Job: hold the middle phalanx of the index finger up against the back of a therapy glove while the glove pulls the finger straight.

The glove's back is a soft channel over the finger, 21 mm wide inside, with 3 mm inside corners. Take the middle of its inner crest as datum. A woven strip under the crest, 14.5 mm wide and centred 2.5 mm toward the middle finger, is the only thing strong enough to anchor to. Between two bellows mounts there are 12 mm of free length along the finger. Under each mount a padded plate stands 2.8 mm below the crest, and the finger's back rests on these pads.

The finger is about 19 mm wide and 18 mm deep, and fingers vary. The pull away from the back is about 10 N at worst. It touches bare skin and goes on and off daily. We need 20,000 a year.

Fingers vary, so the loop should stretch. I use woven elastic tape, 0.8 mm thick, cut by laser because that seals the edges against fraying. At 10 mm long it fits the 12 mm between the mounts.

The tape forms a U, 21 mm wide outside, that fills the channel. Unstretched, it is 19.4 mm by 18.9 mm inside. The pads hold the finger 2 mm lower than the hems would, which leaves 16.9 mm of that depth, so a finger 18 mm deep stretches the loop by about 1 mm. The lower corners have 7.5 mm radius, close to a finger's shape, so the edges don't dig in.

Both ends turn in at the top with 3 mm radius, to follow the channel's corners, and run on as 7 mm hems. The hems lie 0.5 to 7.5 mm from the middle. The one toward the middle finger is wholly over the woven strip; the other overlaps it by 4.25 mm, where its stitches must sit. With 4.5 mm hems that overlap would be only 1.75 mm. That is too little to sew: even a row along the middle of the overlap would be under 1 mm from the tape's cut end and from the strip's edge, and half the load hangs on it. Two legs share the 10 N: 10 / (2 x 10 x 0.8) = 0.6 N/mm2. The seam will give before the tape, and needs a pull test.

The part in CadQuery (millimetres):

```python
"""Index loop. Both ends are turned in under the glove's back, and sewn to the woven strip there.

The origin is 3 mm below the middle of the inner crest, at the tape's edge nearer the fingertip; x runs toward the wrist, y toward the crest.
"""

import cadquery as cq

BLUE_T = 1.5
TAPE_T = 0.8
FINGER_W = 19
INDEX_FLARE = 5
FINGER_R = 4.5
LOOP_L = 10
LOOP_DEEP = 22
LOOP_R = 7.5
LOOP_HEM = 7  # so the hem away from the middle finger overlaps the woven strip by 4.25

width = FINGER_W + INDEX_FLARE - 2 * BLUE_T
bottom = FINGER_R - LOOP_DEEP
hem_r = FINGER_R - BLUE_T

# A closed loop of tape
loop = (
    cq.Workplane("XY", origin=(0, bottom, 0))
    .box(LOOP_L, hem_r - bottom, width, centered=(False, False, True))
    .edges("|X and <Y").fillet(LOOP_R)
    .edges("|X and >Y").fillet(hem_r)
    .faces("<X or >X").shell(-TAPE_T)
)

# The gap between the turned-in ends
gap = cq.Workplane("XY", origin=(0, hem_r, 0)).box(
    LOOP_L, 4 * TAPE_T, width - 2 * (hem_r + LOOP_HEM), centered=(False, True, True)
)

result = loop.cut(gap)
```
